- Sets the distance between a brake's magnet and its fixed end plate, and guides the sliding armature between them.
- Three stand on a circle of radius 57.5 mm. An M5 screw passes through each from the end plate into the magnet and clamps with about 5 kN.
- Between the two faces lie: two friction rings of 1 mm, two glue layers of 0.05 mm, a disc of 2.8 mm, an armature of 7.6 mm and an air gap of 0.2 mm.
- The gap must be right within 0.04 mm, all tolerances together.
- The disc turns with its edge at radius 52 mm. The armature's slots will be cut to suit the post; each post takes 133 N sideways from it.
- 18,000 a year.

Adding up the pack gives the length: 2 + 0.1 + 2.8 + 7.6 + 0.2 = 12.7 mm. This length sets the brake's air gap directly, so both ends are ground after turning.

It is a plain sleeve, which suits free-cutting steel on a bar lathe. The bore is 5.5 mm, to clear the M5 screw.

The disc's edge limits the outside to less than 11 mm. I choose 9 mm, which leaves 1 mm to the turning disc. The ring section is then π / 4 × (9² − 5.5²) = 40 mm², and 5 kN of clamping makes 125 MPa, so the post keeps its length. The armature's 133 N is small beside the clamping force.

The model, in CadQuery:

```python
"""Brake post."""

import cadquery as cq

HOUSING_BACK = 171
BRAKE_L = 21
BRAKE_GAP = 0.2
BRAKE_POST_D = 9
ARMATURE_T = 7.6
DISC_T = 2.8
LINING_T = 1
BOND_T = 0.05
POLE_FACE = HOUSING_BACK - BRAKE_L
ARMATURE_Z = POLE_FACE - BRAKE_GAP - ARMATURE_T
DISC_Z = ARMATURE_Z - LINING_T - BOND_T - DISC_T
BRAKE_POST_Z = DISC_Z - BOND_T - LINING_T
BRAKE_POST_L = POLE_FACE - BRAKE_POST_Z

bore = 5.5
outside = BRAKE_POST_D
thickness = BRAKE_POST_L

result = (
    cq.Workplane("XY")
    .circle(outside / 2)
    .circle(bore / 2)
    .extrude(thickness)
)
```
